A solenoid valve and two pressure switches stick out sideways from a valve block on a machine tool. They need a cover against chips, coolant and knocks. Places are from the cover's centreline on the block's upright face, plus forward and up.

- The devices fill −49 to +41 across and −74 to +84 in height, and stand 100 out. Their leads leave from the outer ends and have to turn back.
- The face has M5 threads at +78 across, ±74 in height.
- The rear side is closed by a separate panel, welded in, with its outside at −68. It has its own screws.
- Three cables, 6 mm thick, leave at about +35 across and must not lead water in. A glued rubber edging for 1.5 mm sheet keeps them off the cut edge.
- The block's face ends at +88 across and ±97 in height.
- Hands touch it whenever it comes off for service.

We build 12 machines a year.

The cover is one laser-cut blank of 1.5 mm DC01. Its front side is the middle of the blank; end, top, bottom and a screw flange fold off it. The folded walls are 136 mm long on a middle 174 mm wide, so they stay clear of each other and of the brake. Wrapping the rear side on as well would mean 264 mm walls on a 136 mm base, and the first would hit the press before the second was bent.

The height of 174 mm leaves about 2 mm over the upper switch. The depth of 264 mm leaves 162 mm beyond the valve's coil for the leads to turn. The flange is 17 mm wide, with two 6 mm holes, and stays on the block's face.

The cables leave through a notch 29 mm wide and 37 mm deep in the underside, open at the block, so the cover lifts off over them and water drips past. Corners are welded and their points ground off. For the hands, the edges of the welded corners are broken. So are the rims of top and bottom at the block and the flange's edge and ends, by 0.3 mm on both faces: left sharp, they can cut whoever takes the cover off. The short edges at the bends' reliefs aren't drawn broken, and are deburred with the blank before it is bent.

The model, in OpenSCAD:

```openscad
// Valve cover. x points forward and y down; z runs from the cover's outer end, at 0, to the block's face, at COVER_L.

$fn = 96;

EDGE_BREAK = 0.5;  // chamfer on the outer edges of the welded corners
SHEET_BREAK = 0.3;  // chamfer on the flange, the rims at the block and the lips of the end's seams
COVER_W = 136;
COVER_H = 174;
COVER_L = 264;
COVER_BOLTS = [for (dz = [-74, 74]) [COVER_W / 2 + 10, dz]];
NOTCH_X = 35;
NOTCH_W = 29;
NOTCH_DEEP = 37;
SHEET = 1.5;  // thickness
TAB = 17;  // width of the screw flange
SEAM = 0.2;  // the gap of a corner that is welded
BEND = 2 * SHEET;  // outside radius of the cover's bends
RELIEF = 2 * SHEET + 1;  // depth of a bend's relief
BLUNT = BEND + RELIEF;  // so far back, along its three edges, the point of a welded corner is ground off
SHEET_HOLE = 6;  // for the M5 screws, with play

x = COVER_W / 2;
y = COVER_H / 2;
eps = 0.01;

function arc(centre, r, from, to, steps = $fn / 4) =
    [for (i = [0 : steps]) let (a = from + (to - from) * i / steps)
        centre + r * [cos(a), sin(a)]];

module both_sides() {
    for (m = [0, 1]) mirror([0, m, 0]) children();
}

// End, front and screw flange, bent from one strip.
module front_strip() {
    low = [x - BEND, BEND];
    high = [x + SHEET, COVER_L - BEND];
    rotate([90, 0, 0])
        linear_extrude(2 * (y - BEND), center = true)
            polygon(concat(
                [[-x, 0]],
                arc(low, BEND, -90, 0),
                arc(high, SHEET, 180, 90),
                [[x + TAB - SHEET_BREAK, COVER_L - SHEET],
                 [x + TAB, COVER_L - SHEET + SHEET_BREAK],
                 [x + TAB, COVER_L - SHEET_BREAK],
                 [x + TAB - SHEET_BREAK, COVER_L]],
                arc(high, BEND, 90, 180),
                arc(low, SHEET, 0, -90),
                [[-x, SHEET]]
            ));
}

// Top and bottom, folded off the front.
module side_strip() {
    a = [x - BEND, BEND - y];
    b = [x - BEND, y - BEND];
    translate([0, 0, BEND])
        linear_extrude(COVER_L - 2 * BEND)
            polygon(concat(
                [[-x, -y]],
                arc(a, BEND, -90, 0),
                arc(b, BEND, 0, 90),
                [[-x, y], [-x, y - SHEET]],
                arc(b, SHEET, 90, 0),
                arc(a, SHEET, 0, -90),
                [[-x, SHEET - y]]
            ));
}

// Extrudes a section in y and z from the open back to the bends' relief.
module up_to_relief() {
    translate([-x, 0, 0])
        rotate([90, 0, 90])
            linear_extrude(COVER_W - RELIEF) children();
}

module end_plate() {
    up_to_relief()
        polygon([
            [EDGE_BREAK - y, 0], [y - EDGE_BREAK, 0],
            [y, EDGE_BREAK], [y, SHEET - SHEET_BREAK],
            [y - SHEET_BREAK, SHEET], [SHEET_BREAK - y, SHEET],
            [-y, SHEET - SHEET_BREAK], [-y, EDGE_BREAK]
        ]);
}

module side_plate() {
    z = SHEET + SEAM;
    up_to_relief()
        polygon([
            [y - SHEET, z], [y - SHEET_BREAK, z], [y, z + SHEET_BREAK],
            [y, COVER_L - SHEET_BREAK], [y - SHEET_BREAK, COVER_L],
            [y - SHEET + SHEET_BREAK, COVER_L], [y - SHEET, COVER_L - SHEET_BREAK]
        ]);
}

// A round-ended slot, open at the cover's rim.
module notch() {
    translate([NOTCH_X, y + eps, COVER_L])
        rotate([90, 0, 0])
            linear_extrude(SHEET + 2 * eps)
                hull()
                    for (side = [-1, 1])
                        translate([0, side * (NOTCH_DEEP - NOTCH_W / 2)])
                            circle(d = NOTCH_W);
}

// Grinds the point off a corner, where two bends meet.
module blunt_corner() {
    over = 1;
    l = BLUNT + 3 * over;
    translate([x + over, y + over, -over])
        polyhedron(
            points = [[0, 0, 0], [-l, 0, 0], [0, -l, 0], [0, 0, l]],
            faces = [[0, 1, 2], [0, 3, 1], [0, 2, 3], [1, 3, 2]]
        );
}

// The chamfers of the welded corners at the open back.
module back_chamfers() {
    translate([-x, 0, 0])
        rotate([90, 0, 0])
            cylinder(r = EDGE_BREAK, h = COVER_H + 2, center = true, $fn = 4);
    both_sides()
        translate([-x, y, -1])
            cylinder(r = EDGE_BREAK, h = COVER_L + 2, $fn = 4);
}

// The chamfers of a flange's end, on both faces and at its corner.
module flange_chamfers() {
    for (z = [COVER_L - SHEET, COVER_L])
        translate([x + SHEET, y - BEND, z])
            rotate([0, 90, 0])
                cylinder(r = SHEET_BREAK, h = TAB, $fn = 4);
    translate([x + TAB, y - BEND, COVER_L - SHEET - 1])
        cylinder(r = SHEET_BREAK, h = SHEET + 2, $fn = 4);
}

// end, top, bottom and a screw flange are folded off its front side
difference() {
    union() {
        front_strip();
        side_strip();
        end_plate();
        both_sides() side_plate();
    }
    for (p = COVER_BOLTS)
        translate([p[0], p[1], COVER_L - SHEET - eps])
            cylinder(d = SHEET_HOLE, h = SHEET + 2 * eps);
    notch();
    back_chamfers();
    both_sides() flange_chamfers();
    both_sides() blunt_corner();
}
```
